We need the bottom front rail of a machine cabinet, one per machine, 12 a year. It closes the gap between two corner posts whose facing sides are 1,130 mm apart.

Measure from mid-length, the outer face and the underside. The rail stands on two foot plates, whose M8 screws come up at x = ±505 and ±545, 30 mm behind the outer face. A steel floor sheet lies on top at 55 mm and is held by M5 screws at x = ±380, also 30 mm in. The floor may put 400 N on the middle of the rail.

A removable 2 mm front panel stands on the rail. Its outer face is 3 mm behind the rail's, and its lower edge sits at 49 mm. It is tipped in by 3° and then swung upright. The posts are 100 mm deep here, and the rail may not stand out behind them. Indoor use, wiped clean.

The panel needs a groove along the whole length, so I put it into an extruded section and only saw and drill the rail. In 6063-T6 the section is 45 × 55 mm and 1,130 mm long.

The groove is 3 mm wide and 6 mm deep. That gives a 2 mm sheet 1 mm of play, and tipping it by 3° uses 0.3 mm of that.

A 33 × 33 mm void lightens the rail. It leaves 6 mm at the sides but 11 mm above and below, because the M8 and M5 threads are cut straight into those walls and need no nuts inside. Bending is small: 400 × 1,130 / 4 = 113,000 N mm on about 514,000 mm⁴ gives 6 MPa and 0.3 mm of sag.

The four M8 holes sit 20 and 60 mm from the ends, two at each, so the joint resists twisting. The rail is anodised for wiping.

The part in OpenSCAD (millimetres):

```openscad
// Front plinth rail. Rails run along x about their middle; y is the depth from the outer face.

$fn = 96;

WIDTH = 1220;
BAR = 45;
FOOT_T = 15;
PLINTH_TOP = 70;
SPAN_X = WIDTH - 2 * BAR;
SLOT_PLAY = 1;
LINE = 30;  // screw line from the outer face
FOOT_SCREWS = [[65, LINE], [105, LINE]];
PANEL_T = 2;
PANEL_IN = 3;
FLOOR_SCREW = 380;
eps = 0.01;

PLINTH_H = PLINTH_TOP - FOOT_T;
PANEL_SLOT = [PANEL_IN - SLOT_PLAY / 2, PANEL_IN + PANEL_T + SLOT_PLAY / 2];

module rectangle(x0, x1, y0, y1, r) {
    offset(r = r) offset(delta = -r)
        translate([x0, y0]) square([x1 - x0, y1 - y0]);
}

module plinth_section() {
    difference() {
        square([BAR, PLINTH_H]);
        translate([PANEL_SLOT[0], PLINTH_H - 6])
            square([PANEL_SLOT[1] - PANEL_SLOT[0], 6 + eps]);
        rectangle(6, BAR - 6, 11, PLINTH_H - 11, 3);
    }
}

module bore(d, z0, z1) {
    translate([0, 0, z0]) cylinder(d = d, h = z1 - z0);
}

difference() {
    // (y, z) seen from +x
    rotate([90, 0, 90])
        linear_extrude(height = SPAN_X, center = true) plinth_section();

    for (side = [-1, 1]) {
        for (p = FOOT_SCREWS)
            translate([side * (SPAN_X / 2 + BAR - p[0]), p[1], 0])
                bore(8, -eps, 12);
        translate([side * FLOOR_SCREW, LINE, 0])
            bore(5, PLINTH_H - 12, PLINTH_H + eps);
    }
}
```
